A video module in a drone's plastic nose gives off 2 W through the flat lid of its metal can. Something must carry that heat into the air under the roof vent. We need 60,000 a year, cheap and very light.

The datum is the centre of the can's lid: x to the aircraft's left, y to the rear, z up.

- The lid is 16 mm in x by 11 mm in y.
- The roof is 15 mm above it. The vent lies over y = −16 to −9 and x = −24 to +12.
- Screw posts and their lugs lie at y = −18 and beyond; another board begins at y = +10.
- The module's aerial is at its end at x = −21. Keep metal at least 10 mm from it.
- A cable socket ahead of the can ends 0.8 mm below the lid's level.
- No screw holes are available in the can.
- Air moves through the nose in flight, but hardly on the ground.

With 2 W to shed and little mass allowed, thin sheet is the answer. The part is a U-shaped channel of 0.3 mm aluminium 5052-H32, 29 mm wide, 23 mm long and 13.5 mm high, stamped and folded in a progressive die. Black anodising helps it radiate.

Its flat base covers the whole lid, so thermal tape can hold it and pass the heat. It is set off-centre, from x = −9 to +20, which leaves 12 mm to the aerial. In y it runs from −17 to +6, so its front end, with one of the fins, reaches under the vent. The fins end 1.5 mm below the roof.

Without the patch on the lid, both faces together give about 24 cm². Holding the rise to 40 K needs 2 / (0.0024 x 40) = 21 W/m²K, which takes moving air. On the ground, still air and radiation together give only about 10 W/m²K, so the rise would be 2 / (0.0024 x 10) = 83 K. At 25 °C that puts the lid near 110 °C, too hot for the module. The sink sheds only 0.0024 x 10 x 40 = 0.96 W there at a rise of 40 K, so the designer of the module's firmware is asked to hold it to 0.9 W from power-up to take-off, and again after landing. The rise on the ground is then 0.9 / (0.0024 x 10) = 38 K. The 3 mm pilot hole locates the strip in the die and lies clear of the lid. The fins' top corners are rounded to 2 mm.

CAD program (CadQuery, mm):

```python
"""Heat sink. The origin is the middle of the base's underside, which lies at x = 5.5, y = -5.5 from the centre of the can's lid."""

import cadquery as cq

SINK, SINK_T, SINK_BEND, SINK_CORNER, SINK_PILOT = (29, 23, 13.5), 0.3, 0.6, 2, (3, -7.5)  # width, length, height; the pilot hole's diameter and y


def make_heat_sink():
    width, length, height = SINK
    channel = (
        cq.Workplane("XY", origin=(0, 0, SINK_T))
        .box(width - 2 * SINK_T, length, height, centered=(True, True, False))
        .edges("|Y and <Z").fillet(SINK_BEND)
    )
    pilot = cq.Workplane("XY").center(0, SINK_PILOT[1]).circle(SINK_PILOT[0] / 2).extrude(SINK_T)
    return (
        cq.Workplane("XY")
        .box(width, length, height, centered=(True, True, False))
        .edges("|Y and <Z").fillet(SINK_BEND + SINK_T)
        .edges("|X and >Z").fillet(SINK_CORNER)
        .cut(channel)
        .cut(pilot)
    )


result = make_heat_sink()
```
